This is the roof of a toy loader's cab. The datum is the deck's top, with x forward from the slew axis and y from the cab's middle.

It lies on two side walls, 3 mm thick and centred on y = ±14. Their top edges run through (x, z) = (−14, 49), (−9.5, 50.8), (4.5, 53.6), (19, 54) and (35, 52.5). Each wall has two pegs for 2 mm holes, 3 long, standing up at x = 0 and x = 22. Each peg has a 1.9 mm core and four crush ribs, 2.1 mm across.

A separate front panel comes up over the windscreen and fills the middle of the roof from x = 15.3 forward. It is 19.6 wide at z = 50.6, and its sides and rear end lean in by 1° from there up. Its top is at z = 59.2 at the rear end, and the roof should run into it.

The child steadies the machine with a hand on the cab, so allow 30 N downward anywhere. It is pressed on by hand and may come off again. 60,000 pieces a year.

The hand's 30 N has to reach the side walls, so the roof is a thin shell between two deep edges. Each edge is 3.8 mm wide, follows the walls' top line and has two blind 2 mm holes for the pegs. The roof is 32 mm wide, 0.5 mm past each wall, so a small misfit doesn't show.

Between the edges the skin is about 1.4 mm. Behind the front panel it spans 24.4 mm over a length of 27 mm. With 30 N in the middle that gives 6×(30×24.4/4)/(27×1.4²) = 21 MPa, within what ABS takes.

An opening from x = 15 to the front edge takes the panel. It is 20 mm wide at z = 50 and widens upward by 1° a side, while the panel narrows. At the crown that leaves about 0.4 mm on each side of the panel at the front and 0.5 mm at its rear end. The crown is gently arched and its long edges have a 1 mm chamfer. All this draws straight up and down, so the injection mould needs no slides. It parts along the eaves and is gated on the rear edge.

Solid edges would be up to 5.5 mm high and nearly three times as thick as the skin, so they would cool last and sink on the top and flanks, where it shows. So they are cored from below with grooves 1.2 to 1.4 mm wide at the mouth, which end about 1.4 mm under the crown, like the skin, and 1 mm short of each peg hole. That leaves 1.2 to 1.4 mm on either side of a groove, and each side still has at least 0.8 mm of the wall under it to carry the hand's load. The holes run on past the pegs' ends, by 0.9 mm at x = 0 and 0.4 mm at x = 22, so that only about 1.5 mm is left over them too.

CAD program (CadQuery, mm):

```python
"""Cab roof."""

import math

import cadquery as cq

DRAFT = 1.0
SMALL_PEG = 2
SMALL_LENGTH = 3
CAB_RIGHT, CAB_LEFT, CAB_SIDE = 14.5, 42.5, 3
CAB_Y, CAB_HALF = (CAB_RIGHT + CAB_LEFT) / 2, (CAB_LEFT - CAB_RIGHT - CAB_SIDE) / 2
CAB_EAVE = [(35, 52.5), (19, 54), (4.5, 53.6), (-9.5, 50.8), (-14, 49)]
ROOF_PEGS = [(0, 52.7), (22, 53.7)]
ROOF_TOP = [(-13.95, 50.2), (-12.3, 55, 3), (-2, 58, 40), (12, 59.4, 60), (24, 58.5, 40), (35, 55.6)]
ROOF_ROOM = [(-12.6, 47), (-11.1, 53.7), (-1.7, 56.5), (12, 57.8), (23.8, 57), (37, 53.5), (37, 47)]
SKYLIGHT_X = 15
SKYLIGHT_HALF = 9.8
GROOVE, GROOVE_XS = 1.4, [(-14, -2), (2, 20), (24, 33.5)]  # wide at the lowest eave; from where to where, clear of the peg holes
PEG_ROOM = (0.9, 0.4)  # past the pegs' ends, so that about 1.5 is left over their holes


def level(z):
    return cq.Workplane("XY", origin=(0, 0, z))


def profile(corners, half):
    """A side view (x, z) extruded across the cab, to that y on both sides."""
    return cq.Workplane("XZ", origin=(0, half, 0)).polyline([c[:2] for c in corners]).close().extrude(2 * half)


def flanks(half, parting):
    """The room between two flanks that lean in from the parting height."""
    lean = math.tan(math.radians(DRAFT))
    low, high = half + 5 * lean, half - 15 * lean
    return (
        cq.Workplane("YZ", origin=(-30, 0, 0))
        .polyline([(-low, parting - 5), (low, parting - 5), (high, parting + 15), (-high, parting + 15)])
        .close()
        .extrude(90)
    )


half = CAB_HALF + CAB_SIDE + 0.5
roof = profile([*CAB_EAVE, *ROOF_TOP], half + 1)
for x, z, r in [c for c in ROOF_TOP if len(c) == 3]:
    roof = roof.edges(cq.selectors.NearestToPointSelector((x, 0, z))).fillet(r)
roof = roof.intersect(flanks(half, CAB_EAVE[-1][1]))
crown = roof.faces().filter(lambda f: f.normalAt().z > 0.1 and abs(f.normalAt().y) < 0.1)
roof = crown.edges().filter(lambda e: abs(e.Center().y) > half - 1).chamfer(1)

roof_room = profile(ROOF_ROOM, CAB_HALF + 1).intersect(flanks(CAB_HALF - 0.3, ROOF_ROOM[0][1]))
roof = roof.cut(roof_room)

# grooves that core the edges from below, up to the skin
groove_room = profile(ROOF_ROOM, half)
for x0, x1 in GROOVE_XS:
    for y in (CAB_RIGHT, CAB_LEFT):
        groove = (
            level(CAB_EAVE[-1][1])
            .center((x0 + x1) / 2, y - CAB_Y)
            .rect(x1 - x0, GROOVE)
            .extrude(10, taper=DRAFT)
        )
        roof = roof.cut(groove.intersect(groove_room))

skylight = (
    level(50)
    .center((SKYLIGHT_X + 45) / 2, 0)
    .placeSketch(cq.Sketch().rect(45 - SKYLIGHT_X, 2 * SKYLIGHT_HALF + 0.4).vertices().fillet(2.5))
    .extrude(12, taper=-DRAFT)
)
roof = roof.cut(skylight)

for (x, z), room in zip(ROOF_PEGS, PEG_ROOM):
    pegs = (
        level(z - 1)
        .pushPoints([(x, y - CAB_Y) for y in (CAB_RIGHT, CAB_LEFT)])
        .circle(SMALL_PEG / 2)
        .extrude(SMALL_LENGTH + 1 + room)
    )
    roof = roof.cut(pegs)

result = roof
```
